Design a road wheel for a small rubber-tracked robot. Wheels run in pairs on either side of the track's guide lugs, twelve to a machine, 1,200 a year.

Distances are sideways from the track's middle.
- Track: the lugs end at 33 mm and stand 26 above the band, whose flat running part ends at 64.
- The axle lies 70 mm above the band.
- Two sealed ball bearings, 47 mm outside diameter and 14 wide each, sit from 26.5 to 54.5. Their outer rings turn with the wheel.
- The frame's beam reaches out to 20; a 28 mm sleeve continues to 26.5.
- A cap, 86 mm across, closes the outer face and pushes the bearings inward. Its spigot enters the bearing bore, and it has three M5 screws on a 70 mm circle.
- Load: 1,110 N on one wheel, and 780 N sideways.
- Mud, water and grit.

At 1,200 a year a die pays, so the wheel is cast in A356 and machined only where it must fit. The back keeps its cast skin, with 2 degrees of draft and 3 mm fillets.

The band between lugs and flare is 31 mm wide. A 28 mm rim fills it from 35 to 63, with 2 mm to the lugs. The diameter is 140.

The hub reaches inward to 24 mm, 4 short of the beam. There a lip 2.5 mm thick stops the bearings, and the cap traps them from the other side. The bore is 46.975 mm, a press fit, because a turning outer ring would creep in a loose one.

The web is 11 mm thick, which gives the M5 holes 2.2 diameters of thread. Three slots pierce it, starting 2.5 mm outside the cap's edge.

The model, in CadQuery:

```python
"""Road wheel. Its outer face lies on z = 0, 63 mm from the track's middle, and its hub reaches toward that middle, along -z."""

import math
import cadquery as cq

ROAD_D = 140
WHEEL_FACE, RIM_W, RIM_T, RIM_EDGE = 63, 28, 7, 2
ROAD_WEB = 11
HUB_D, HUB_L, HUB_LIP_D = 60, 39, 41
CAST_DRAFT = 2
CAST_R = 3
HUB_STEP = 1.5
SLOTS, SLOT_PCD, SLOT_W, SLOT_ARC = 3, 106, 15, 24
CAP_SCREWS = 3
CAP_PCD = 70
BEARING_D = 47
SEAT_D = BEARING_D - 0.025  # N7, for the turning outer rings, which the cap also clamps
SLEEVE_L = 53
SEAT_DEPTH = WHEEL_FACE - SLEEVE_L / 2


def wheel_back(diameter, web):
    """The back of a wheel's section, which stays as cast: from the step on the hub, over the web, to the rim."""
    lean = math.tan(math.radians(CAST_DRAFT))
    hub, rim = HUB_D / 2 + HUB_STEP, diameter / 2 - RIM_T
    return [(hub, -RIM_W), (hub + (RIM_W - web) * lean, -web), (rim - (RIM_W - web) * lean, -web), (rim, -RIM_W)]


def wheel_section(diameter, web):
    """Half the section of a wheel, face on z = 0."""
    back, bore, lip, outside = wheel_back(diameter, web), SEAT_D / 2, HUB_LIP_D / 2, diameter / 2
    points = [(bore + 1, 0), (bore, -1), (bore, -SEAT_DEPTH), (lip, -SEAT_DEPTH), (lip, -HUB_L), (HUB_D / 2, -HUB_L), (HUB_D / 2, -RIM_W), *back,
              (outside - RIM_EDGE, -RIM_W), (outside, RIM_EDGE - RIM_W), (outside, -RIM_EDGE), (outside - RIM_EDGE, 0)]
    return cq.Workplane("XZ").polyline(points).close()


def slot_outline(z):
    """The outline of a cored slot at height z, wider toward the back by the draft."""
    half_w = SLOT_W / 2 - z * math.tan(math.radians(CAST_DRAFT))
    middle, angle = SLOT_PCD / 2, math.radians(SLOT_ARC / 2)
    inner, outer = middle - half_w, middle + half_w
    c, s = math.cos(angle), math.sin(angle)
    tip = (middle * c - half_w * s, middle * s + half_w * c)
    return (
        cq.Workplane("XY", origin=(0, 0, z))
        .moveTo(inner * c, -inner * s)
        .threePointArc((inner, 0), (inner * c, inner * s))
        .threePointArc(tip, (outer * c, outer * s))
        .threePointArc((outer, 0), (outer * c, -outer * s))
        .threePointArc((tip[0], -tip[1]), (inner * c, -inner * s))
        .close()
        .val()
    )


wheel = (
    wheel_section(ROAD_D, ROAD_WEB)
    .revolve(360, (0, 0), (0, 1))
    .edges("%CIRCLE")
    .filter(lambda e: abs(e.Center().z + ROAD_WEB) < 0.01)
    .fillet(CAST_R)
)

# The cored slots, from the face to behind the web
slot = cq.Workplane(obj=cq.Solid.makeLoft([slot_outline(0), slot_outline(-ROAD_WEB - CAST_R)], True))
for i in range(SLOTS):
    wheel = wheel.cut(slot.rotate((0, 0, 0), (0, 0, 1), i * 360 / SLOTS))

screw_holes = cq.Workplane("XY").polarArray(CAP_PCD / 2, 0, 360, CAP_SCREWS).circle(5 / 2).extrude(-HUB_L)
result = wheel.cut(screw_holes)
```
